Requirements for the sliding upper half of a stay that props a table's drop leaf. Datum: the axis of its upper pin.

- A 6 mm pin with a flat head joins it to a bracket on the leaf, which lies beside one wide face.
- It slides in a steel sleeve with a bore of 29 x 13 mm.
- It carries a round steel housing, 20 mm across and 10.5 mm long, centred 201 mm below the pin. A locking button comes out of the housing through the wide face away from the bracket. The housing needs a closed floor and can be welded.
- With the leaf folded, the sleeve's own pin comes to 224 mm below the datum.
- Thrust along the stay: about 410 N, from pin to button.
- The part is in view when the leaf is up. 2,000 a year.

The button needs a floor behind it and an open side in front, and a channel offers both. A closed box would have to be cut open to get the housing in. So the bar is sawn from steel channel, 28 x 12 x 1.5 mm, which leaves 0.5 mm round it in the sleeve.

The housing is welded to the inside of the web, in a channel 25 mm wide inside, and ends level with the flanges. The bar continues 4 mm past it and stops 215 mm below the pin, so it clears the sleeve's pin when folded.

The upper pin passes through the web alone, with its head inside the channel and the bracket outside. There 410 N on 6 x 1.5 mm gives 46 MPa, which mild steel bears easily. The bar ends 10 mm above the pin. A 3 mm hole is drilled 84 mm below it. Powder coating comes after welding.

The part in FreeCAD (millimetres):

```python
"""Stay bar. z = 0 is the axis of the sleeve's pin with the leaf up; the upper pin, the brief's datum, is at z = 317. The bracket lies on the -Y side."""

import FreeCAD as App
import Part
from FreeCAD import Vector

HEIGHT = 1067
OUTER_L = 516
OUTER_X = 68
PIN_D = 6
PIN_PLAY = 0.2
ARM_H = 39
BOARD_T = 22
FOIL_T = 0.5
TOP_END = 90
LEAF_GAP = 2
STAY_FOOT, STAY_HEAD, STAY_END, STAY_WALL = 240, 85, 10, 1.5  # the sleeve's pin, up from the lower end of the table column's outer tube; the upper pin, out from the leaf's hinged edge
BAR_W = 28
BAR_T = 12
CATCH_Z = 116
DOT_D = 3
DOT_Z = 233
BRACKET_H = 22
UNDER = HEIGHT - FOIL_T - BOARD_T
ARM_Z = UNDER - ARM_H
OUTER_Z = ARM_Z - OUTER_L
LEAF_X = TOP_END + LEAF_GAP
FOOT = Vector(OUTER_X / 2 + BRACKET_H, 0, OUTER_Z + STAY_FOOT)
HEAD = Vector(LEAF_X + STAY_HEAD, 0, UNDER - BRACKET_H)
STAY_L = (HEAD - FOOT).Length
BAR_START = CATCH_Z - BAR_W / 2
BAR_L = STAY_L + STAY_END - BAR_START

bar = Part.makeBox(BAR_W, BAR_T, BAR_L, Vector(-BAR_W / 2, -BAR_T / 2, BAR_START))
channel = Part.makeBox(
    BAR_W - 2 * STAY_WALL,
    BAR_T,
    BAR_L,
    Vector(-BAR_W / 2 + STAY_WALL, -BAR_T / 2 + STAY_WALL, BAR_START),
)
bar = bar.cut(channel)
for z, d in ((STAY_L, PIN_D + PIN_PLAY), (DOT_Z, DOT_D)):
    bar = bar.cut(Part.makeCylinder(d / 2, 2 * BAR_T, Vector(0, -BAR_T, z), Vector(0, 1, 0)))

result = bar
Part.show(result)
```
